Water for the jet of a pool robot is lifted by one impeller on a motor shaft that points straight up. The shaft is 3.175 mm across, with a flat that leaves 2.7 mm over its last 12 mm. Counting from the shaft's tip, a round throat of 42 mm bore begins 9.8 mm below and continues upward past the tip; a shaft seal's housing ends 14.8 mm below; vanes across the flow start 17 mm above. The motor turns anticlockwise seen from above, at 4,000 rpm with 24 mN m, and can reach 38 mN m when blocked. About 39 L/min are wanted. Sand and chlorine are in the water. One robot takes one, so 30,000 a year.

Much flow at little pressure suits an axial propeller. Its 40 mm diameter leaves 1 mm to the throat.

Each of the three blades rises 5 mm over 96°, a pitch of 5 × 360/96 = 18.75 mm. At 4,000 rpm, over the 1,190 mm² between hub and tip, that could move 89 L/min without slip. The wanted 39 leaves room for losses.

The sweep also settles the mould. Seen along the shaft, a blade covers 96° of its 120°. No blade hides another, and two mould halves part between them without slides. Acetal fills such thin blades and takes up little water; how long it stands the chlorine is to be tested.

The hub's bore follows the shaft's flat and is 0.05 mm tight, so it presses on and can't slip. A cone at its mouth leads it on. Its rounded top smooths the flow above.

The part in FreeCAD (millimetres):

```python
"""Impeller. z runs up the shaft, whose tip is at z = MOTOR_Z + SHAFT_L = 109.79."""

import math
import FreeCAD as App
import Part
from FreeCAD import Vector

LID_Z = 84
SHAFT_D = 3.175
SHAFT_L = 27
SHAFT_FLAT = 2.7
SPREADER_T = 1.21
MOTOR_Z = LID_Z - SPREADER_T
IMPELLER_D, IMPELLER_HUB, BLADES, BLADE_T, BLADE_SWEEP, BLADE_Z = 40, (9, 98, 114), 3, 1.8, 96, (103.5, 108.5)
ORIGIN = Vector(0, 0, 0)
AXIS = Vector(0, 0, 1)


def turned(*points):
    """A half section (r, z), spun about z."""
    outline = [Vector(r, 0, z) for r, z in points]
    return Part.Face(Part.makePolygon(outline + outline[:1])).revolve(ORIGIN, AXIS, 360)


def blade(thick):
    """A screw surface that lifts the water as it turns anticlockwise."""
    r0, r1 = 3, IMPELLER_D / 2
    sections = []
    for k in range(7):
        z = BLADE_Z[1] + (BLADE_Z[0] - BLADE_Z[1]) * k / 6
        z0, z1 = z - thick / 2, z + thick / 2
        corners = [Vector(r0, 0, z0), Vector(r1, 0, z0), Vector(r1, 0, z1), Vector(r0, 0, z1)]
        section = Part.makePolygon(corners + corners[:1])
        sections.append(section.rotated(ORIGIN, AXIS, BLADE_SWEEP * k / 6))
    return Part.makeLoft(sections, True, False, False, 8)


def shaft_section(z0, z1, less=0.0):
    end = Part.makeCylinder((SHAFT_D - less) / 2, z1 - z0, Vector(0, 0, z0))
    flat = Vector(SHAFT_FLAT - SHAFT_D / 2 - less / 2, -SHAFT_D, z0 - 1)
    return end.cut(Part.makeBox(SHAFT_D, 2 * SHAFT_D, z1 - z0 + 2, flat))


d, low, top = IMPELLER_HUB
hub = turned((0, low), (d / 2 - 0.15, low), (d / 2, sum(BLADE_Z) / 2), (d / 2 - 0.12, top), (0, top))
rim = [e for e in hub.Edges if isinstance(e.Curve, Part.Circle) and e.BoundBox.ZMin > top - 0.01]
hub = hub.makeFillet(3.5, rim)

impeller = hub.multiFuse([blade(BLADE_T).rotated(ORIGIN, AXIS, k * 360 / BLADES) for k in range(BLADES)])

r = (SHAFT_D + 0.8) / 2
lead_in = Part.makeCone(r, r - 4 * math.tan(math.radians(3)), 4, Vector(0, 0, low))
impeller = impeller.cut(shaft_section(low, MOTOR_Z + SHAFT_L, 0.05).fuse(lead_in))

result = impeller
Part.show(result)
```
